Two frames stand end to end in a packaging cell. At each end of each frame, one beam at the bottom and one at the top join the corner posts. One part should serve all eight places (96 a year).

Datum: the middle of its length, on its axis.
- Posts: 120 mm square, 1,360 mm apart inside, flush outside.
- Braces under a top beam: ±298 mm.
- Glass end pane: M6 screws into the outer face at 0 and ±560 mm.
- Roof panel: M6 from above at ±450 mm.
- Plates joining the frames at the top: M10 from above at ±400 mm.
- Bolts joining them at the bottom: M16, level, at ±400 mm. A steel sleeve 24 mm across surrounds each bolt and bears near the beam's inner face.
- Floor rails load a bottom beam with 700 N at each of ±245 mm.
- The threads must line up after welding.

Using one part for eight places means that every beam carries every hole, and some stay empty. That costs a little drilling, but one drilling pattern serves instead of four.

I saw S235 square tube, 120 × 120 × 5 mm, to 1,360 mm. It matches the posts' width, so glass and panels lie on one plane. The load is light: 700 N × 435 mm over a section modulus of about 81,000 mm³ gives 4 MPa.

The 5 mm wall takes the threads directly: five turns of M6, a little over three of M10. The M10 only hold the joining plates down.

For the M16 bolts the two walls differ. The outer wall has 25 mm holes that let the sleeve pass; the inner wall has 17.5 mm holes, so the sleeve stops there. The bolt then squeezes the sleeve and not the hollow tube.

Drilling and tapping wait until the frame is welded, because weld shrinkage would shift the pattern.

The part in CadQuery (millimetres):

```python
"""Side beam, drawn along z about the middle of its length. In the frame it lies with +y up and +x looking outward."""

import cadquery as cq

DEPTH = 1600
TUBE_W, TUBE_H, WALL, TUBE_R = 120, 120, 5, 10
OPENING_D = DEPTH - 2 * TUBE_W
TIE_BOLTS, END_PANE_SCREWS = (-400, 400), (-560, 0, 560)
TIE_SLEEVE_D = 24
SIDE_SCREWS = (-450, 450)
CLEAR = {16: 17.5}

# Walls that the holes go through; local y runs along the beam
RIGHT = cq.Workplane("YZ", origin=(TUBE_W / 2, 0, 0))
LEFT = cq.Workplane("YZ", origin=(-TUBE_W / 2, 0, 0))
BACK = cq.Workplane("XZ", origin=(0, TUBE_H / 2, 0))

length = OPENING_D

bore = (
    cq.Workplane("XY")
    .box(TUBE_W - 2 * WALL, TUBE_H - 2 * WALL, length)
    .edges("|Z")
    .fillet(TUBE_R - WALL)
)
piece = cq.Workplane("XY").box(TUBE_W, TUBE_H, length).edges("|Z").fillet(TUBE_R).cut(bore)

# Tapped holes, at their nominal diameter
piece = (
    piece.copyWorkplane(BACK)
    .pushPoints([(0, z) for z in SIDE_SCREWS])
    .circle(6 / 2)
    .cutBlind(WALL)
    .copyWorkplane(BACK)
    .pushPoints([(0, z) for z in TIE_BOLTS])
    .circle(10 / 2)
    .cutBlind(WALL)
    .copyWorkplane(RIGHT)
    .pushPoints([(0, z) for z in END_PANE_SCREWS])
    .circle(6 / 2)
    .cutBlind(-WALL)
)

# Tie bolts: clearance in the left wall, room for the sleeve in the right one
piece = (
    piece.copyWorkplane(LEFT)
    .pushPoints([(0, z) for z in TIE_BOLTS])
    .circle(CLEAR[16] / 2)
    .cutBlind(WALL)
    .copyWorkplane(RIGHT)
    .pushPoints([(0, z) for z in TIE_BOLTS])
    .circle((TIE_SLEEVE_D + 1) / 2)
    .cutBlind(-WALL)
)

result = piece
```
